One threaded ring has to do two jobs at the motor end of a linear axis: clamp the screw's bearing and centre the customer's motor. Depths are from the motor face of the housing.

The housing has a 46 mm seat 3 deep, then an M36 x 1.5 thread down to 15.5, then a 32 mm bore. The bearing's outer ring, 26 to 32 mm in diameter, lies with its face 13.1 deep and takes 1265 N of thrust. Motors centre on 46 mm and allow a spigot up to 3 mm proud. Inside the ring turn a lock nut, 21 mm over its corners, and a 30 mm coupling hub whose rear face is 0.5 deep. Our pin spanner has 4 mm pins on a 40 mm circle. No zinc plating is allowed. 3,000 a year.

Since zinc plating is barred and motors will be fitted and removed on the spigot, I turn the ring from 303 stainless steel, which stays bare. Spigot, thread and nose are cut in one chucking, so they share one axis. The housing's 46 mm seat centres the ring with 0.04 mm of play, and the spigot centres the motor with as much again, 0.08 mm in all; the thread is too loose to do so.

The spigot is 45.96 mm and stands 2.7 mm proud. It goes only 2.5 mm into the 3 mm seat: the ring must land on the bearing, not on the housing. The nose, 31.5 mm outside and 27 mm inside, presses on the outer ring alone and leaves 3 mm round the lock nut's corners. The thread runs from 5 to 10.5 deep.

A 33 mm mouth, 1.2 mm deep, gives the hub 1.5 mm all round and 0.7 mm behind. Four spanner holes, 3 mm deep, lie outside the hub's diameter, so the spanner reaches them with the hub in place if it is open by at least 33 mm in the middle: the hub and its jaws stand 25.5 mm out of the motor face, and the head of its clamp screw swings 32 mm across. The holes are drilled 4.2 mm, since 4 mm, the same as the pins, would leave no play for them to enter; that still leaves 0.9 mm of wall to the spigot's outside.

The part in OpenSCAD (millimetres):

```openscad
// Retainer ring. z = 0 lies in the motor face of the housing, +z points outward, so depths are negative z.

$fn = 192;
eps = 0.01;

FIXED_W = 15.9;
SHOULDER_Y = 29;
FIXED_Y = SHOULDER_Y - FIXED_W;
// centring spigot for the motor
SPIGOT_D = 46;
SPIGOT_PROUD = 2.7;
SPIGOT_IN = 2.5;
SPIGOT_PLAY = 0.04;
RING_THREAD_D = 36;
RING_THREAD_FROM = 5;
RING_THREAD_TO = 10.5;
RING_CHAMFER = 1;
RING_RELIEF_D = 33.7;
RING_NOSE_D = 31.5;
RING_MOUTH_D = 33;
RING_MOUTH_TO = 1.2;
RING_BORE_D = 27;
// 0.2 of play for the spanner's 4 mm pins
SPANNER_PCD = 40;
SPANNER_D = 4.2;
SPANNER_DEPTH = 3;

// Points of an arc about a centre, from one angle to another.
function arc(centre, radius, from, to, steps = 12) =
    [for (k = [0:steps]) let (a = from + (to - from) * k / steps) centre + radius * [cos(a), sin(a)]];

// Length of a 118 degree drill's point.
function point_of(d) = d / 2 / tan(59);

// Cutter for a blind hole that runs from z = 0 down.
module drilled(d, depth) {
    rotate_extrude()
        polygon([[0, eps], [d / 2, eps], [d / 2, -depth], [0, -depth - point_of(d)]]);
}

spigot = (SPIGOT_D - SPIGOT_PLAY) / 2;
thread = RING_THREAD_D / 2;
relief = RING_RELIEF_D / 2;
nose = RING_NOSE_D / 2;
mouth = RING_MOUTH_D / 2;
bore = RING_BORE_D / 2;
c = 0.3;
corner_r = 0.4;

module ring_profile() {
    polygon(concat(
        [
            [mouth, SPIGOT_PROUD - c],
            [mouth + c, SPIGOT_PROUD],
            [spigot - c, SPIGOT_PROUD],
            [spigot, SPIGOT_PROUD - c],
            [spigot, c - SPIGOT_IN],
            [spigot - c, -SPIGOT_IN],
            [relief, -SPIGOT_IN],
            [relief, -RING_THREAD_FROM],
            [thread, -RING_THREAD_FROM],
            [thread, RING_CHAMFER - RING_THREAD_TO],
            [thread - RING_CHAMFER, -RING_THREAD_TO]
        ],
        arc([nose + corner_r, -RING_THREAD_TO - corner_r], corner_r, 90, 180),
        [
            [nose, c - FIXED_Y],
            [nose - c, -FIXED_Y],
            [bore, -FIXED_Y],
            [bore, -RING_MOUTH_TO]
        ],
        arc([mouth - corner_r, -RING_MOUTH_TO + corner_r], corner_r, 270, 360)
    ));
}

difference() {
    rotate_extrude() ring_profile();
    for (a = [0:90:270])
        rotate([0, 0, a])
            translate([SPANNER_PCD / 2, 0, SPIGOT_PROUD])
                drilled(SPANNER_D, SPANNER_DEPTH);
}
```
